Some customers feed a little clean gas into the motor room of our vacuum pump. For all the others that port stays shut, and this part shuts it. It has to come out with an ordinary spanner when a gas fitting is to go in.

The port is in the side of an aluminium base. Measured from its spot face, 16 mm across, the G 1/8 thread goes 13.5 mm deep. An O-ring of 10 × 1.5 mm lies in a recess 13.5 mm wide and 1.15 mm deep at the mouth. Behind the thread a 4 mm drilling leads to the motor.

Inside there are a few millibar at most, outside there is air, so the pressure only pushes the part inward, with about 13 N (0.1 MPa × 133 mm²). Please plan for 1,500 a year.

With only 13 N on it, this part is shaped by its seal and its spanner. I turn it from stainless 303, which keeps its corners when the spanner goes on again after years.

The collar is 15.5 mm across. It fits the 16 mm spot face and reaches past the 13.5 mm recess, so it stops on metal and the cord is squeezed from 1.5 to 1.15 mm, however hard somebody pulls.

The stud is 12 mm long and ends 1.5 mm before the port's thread does, so it cannot jam there first. A relief under the collar lets the thread tool run out.

Above the 2 mm collar stands a hexagon, 13 mm across flats and 8 mm high. Its corners measure 15.0 mm, so it is milled from the same diameter as the collar. A 14 mm hexagon would need 16.2 mm and thicker bar.

CAD program (CadQuery, mm):

```python
"""Purge plug."""

import math

import cadquery as cq

EDGE = 0.3  # break on turned edges
G18 = 9.73
CORE = {G18: 8.8}  # tap drills
PORT_STUD = {G18: 12}
PLUG_COLLAR, PLUG_COLLAR_H, PLUG_HEX, PLUG_H = 15.5, 2, 13, 10

length, neck = PORT_STUD[G18], CORE[G18] - 0.6

PURGE_PLUG = [
    (0, -length),
    (neck / 2, -length),
    (G18 / 2, 0.8 - length),
    (G18 / 2, -2.5 - EDGE),
    (G18 / 2 - EDGE, -2.5),
    (neck / 2, -2.5),
    (neck / 2, 0),
    (PLUG_COLLAR / 2 - EDGE, 0),
    (PLUG_COLLAR / 2, EDGE),
    (PLUG_COLLAR / 2, PLUG_H - 0.8),
    ((PLUG_HEX - 0.4) / 2, PLUG_H),
    (0, PLUG_H),
]

plug = cq.Workplane("XZ").polyline(PURGE_PLUG).close().revolve(360, (0, 0), (0, 1))

around_hex = (
    cq.Workplane("XY")
    .workplane(offset=PLUG_COLLAR_H)
    .circle(PLUG_COLLAR)
    .polygon(6, PLUG_HEX / math.cos(math.pi / 6))
    .extrude(PLUG_H)
)

result = plug.cut(around_hex)
```
